On top of a robot's foot we need a bearing support for the ankle's roll pin.

Datum: the roll axis is y, and z is up from it. The foot plate's top is at z = -14; the plate is 6 mm thick. The pin is 8 mm, 55 long, and turns in two flanged bushes, 10 mm outside, with 1 mm flanges facing inward. Between them sits the ankle's centre block, which ends at y = ±17 and is round underneath, 8 mm radius about the axis.

The shin's fork straddles that block. It is 40 mm wide and its rounded ends have 10.5 mm radius about an axis 12 mm above ours. It rolls 25 degrees each way, so leave its sides free. Another part starts at y = 31.

The pin presses down with up to 2 kN and can pull up with about 0.8 kN. The foot's heading must not shift. 40 a year, indoors.

Two separate bearing stands would have to be lined up on every foot. Here both cheeks stand on one base, and the 10 mm bore is reamed through both in one pass. The piece is milled from 7075.

The cheeks are 10 mm thick and start at y = ±18.1: the centre block, the bush flange and 0.1 mm of play. The whole is 56.2 mm long and ends short of the next part.

Between the cheeks only a 4 mm base remains, its top 10 mm under the axis. It clears the centre block by 2 mm. The fork's corner comes down to about 7 mm below the axis at full roll, so it passes too. The base is trimmed to 26 mm wide there.

Four M4 screws go down through the cheeks into the foot plate. At 0.8 kN upward each takes 200 N. Two 4 mm dowels, 20 mm apart in the base, fix the heading.

The part in build123d (millimetres):

```python
"""Roll block. Both cheeks stand on one base, and are reamed in line. The origin is on the roll axis, under the pitch axis."""

import math
from build123d import *

CLEAR = {2.5: 2.9, 3: 3.4, 4: 4.5, 5: 5.5, 6: 6.6}
SINK = {2.5: 5.2, 3: 6.2, 4: 7.8, 5: 9.5}  # counterbores
DOWEL_D = 4


def both(*points):
    """The points and their mirror images across the first coordinate."""
    return [(s * u, v) for u, v in points for s in (1, -1)]


BUSH_D = 10
BUSH_FLANGE = 1
CROSS_Y = 17
FOOT_TOP = -14
ROLL_BASE = (13, 4)
ROLL_DOWELS = [(0, -10), (0, 10)]
ROLL_BLOCK_Y, ROLL_BLOCK_T, ROLL_BLOCK_X, ROLL_BLOCK_R, ROLL_BOLT_X = CROSS_Y + BUSH_FLANGE + 0.1, 10, 22, 9, 16
ACROSS = {"x": Plane.YZ, "y": Plane(origin=(0, 0, 0), x_dir=(1, 0, 0), z_dir=(0, -1, 0)), "z": Plane.XY}  # sketches show (y, z), (x, z), (x, y)
ALONG = {"x": Vector(1, 0, 0), "y": Vector(0, 1, 0), "z": Vector(0, 0, 1)}
CUT = Mode.SUBTRACT


def belt(*wheels):
    """The outline taut round (u, v, radius), counter-clockwise; a negative radius is a hollow."""
    runs, edges = [], []
    for (u0, v0, r0), (u1, v1, r1) in zip(wheels, wheels[1:] + wheels[:1]):
        lean = (r0 - r1) / math.hypot(u1 - u0, v1 - v0)
        heading = math.atan2(v1 - v0, u1 - u0) - math.acos(lean if abs(lean) < 1 - 1e-9 else math.copysign(1, lean))
        out = Vector(math.cos(heading), math.sin(heading))
        runs.append((Vector(u0, v0) + out * r0, Vector(u1, v1) + out * r1, Vector(-out.Y, out.X)))
    for (start, end, way), (following, _, _) in zip(runs, runs[1:] + runs[:1]):
        if (end - start).length > 1e-6:
            edges.append(Edge.make_line(start, end))
        if (following - end).length > 1e-6:
            edges.append(Edge.make_tangent_arc(end, way, following))
    return Face(Wire(edges))


def rounded(corners, radius=0):
    """A polygon whose corners (u, v) or (u, v, radius) are rounded."""
    corners = [(*c, radius)[:3] for c in corners]
    if sum(a[0] * b[1] - a[1] * b[0] for a, b in zip(corners, corners[1:] + corners[:1])) < 0:
        corners.reverse()
    wheels = []
    for k, (u, v, r) in enumerate(corners):
        here = Vector(u, v)
        back, on = ((Vector(*corners[j % len(corners)][:2]) - here).normalized() for j in (k - 1, k + 1))
        centre = here + (back + on).normalized() * r / math.sin(math.radians(back.get_angle(on) / 2))
        wheels.append((centre.X, centre.Y, math.copysign(r, on.cross(back).Z)))
    return belt(*wheels)


def oblong(u0, u1, v0, v1, radius=0):
    return rounded([(u0, v0), (u1, v0), (u1, v1), (u0, v1)], radius)


def discs(centres, d):
    return [Face(Wire.make_circle(d / 2, Plane(origin=(*c, 0)))) for c in centres]


def prism(sketch, axis, start, end, mode=Mode.ADD):
    """Extrudes a sketch, or several, from start to end along the axis."""
    faces = [f for s in (sketch if isinstance(sketch, list) else [sketch]) for f in s.faces()]
    there = Location(ALONG[axis] * start) * ACROSS[axis].location
    extrude([f.moved(there) for f in faces], amount=abs(end - start), dir=ALONG[axis] * math.copysign(1, end - start), mode=mode)


def holes(axis, centres, d, start, end):
    prism(discs(centres, d), axis, start, end, CUT)


def sunk(axis, centres, size, start, seat, end):
    """Counterbored holes; the heads bear on seat."""
    holes(axis, centres, SINK[size], start, seat)
    holes(axis, centres, CLEAR[size], seat, end)


def roll_bolts():
    return both(*((ROLL_BOLT_X, s * (ROLL_BLOCK_Y + ROLL_BLOCK_T / 2)) for s in (1, -1)))


end, (half, high) = ROLL_BLOCK_Y + ROLL_BLOCK_T, ROLL_BASE
with BuildPart() as block:
    prism(belt((0, 0, ROLL_BLOCK_R), (2 - ROLL_BLOCK_X, -6, 2), (-ROLL_BLOCK_X, FOOT_TOP, 0), (ROLL_BLOCK_X, FOOT_TOP, 0), (ROLL_BLOCK_X - 2, -6, 2)), "y", -end, end)
    prism(oblong(-ROLL_BLOCK_X, ROLL_BLOCK_X, -ROLL_BLOCK_Y, ROLL_BLOCK_Y), "z", FOOT_TOP + high, ROLL_BLOCK_R, CUT)
    prism([oblong(s * half, s * 2 * ROLL_BLOCK_X, -ROLL_BLOCK_Y, ROLL_BLOCK_Y, 6.5) for s in (1, -1)], "z", FOOT_TOP, FOOT_TOP + high, CUT)
    holes("y", [(0, 0)], BUSH_D, -end, end)
    sunk("z", roll_bolts(), 4, ROLL_BLOCK_R, FOOT_TOP + 6.5, FOOT_TOP)
    holes("z", ROLL_DOWELS, DOWEL_D + 0.05, FOOT_TOP, FOOT_TOP + high)

result = block.part
```
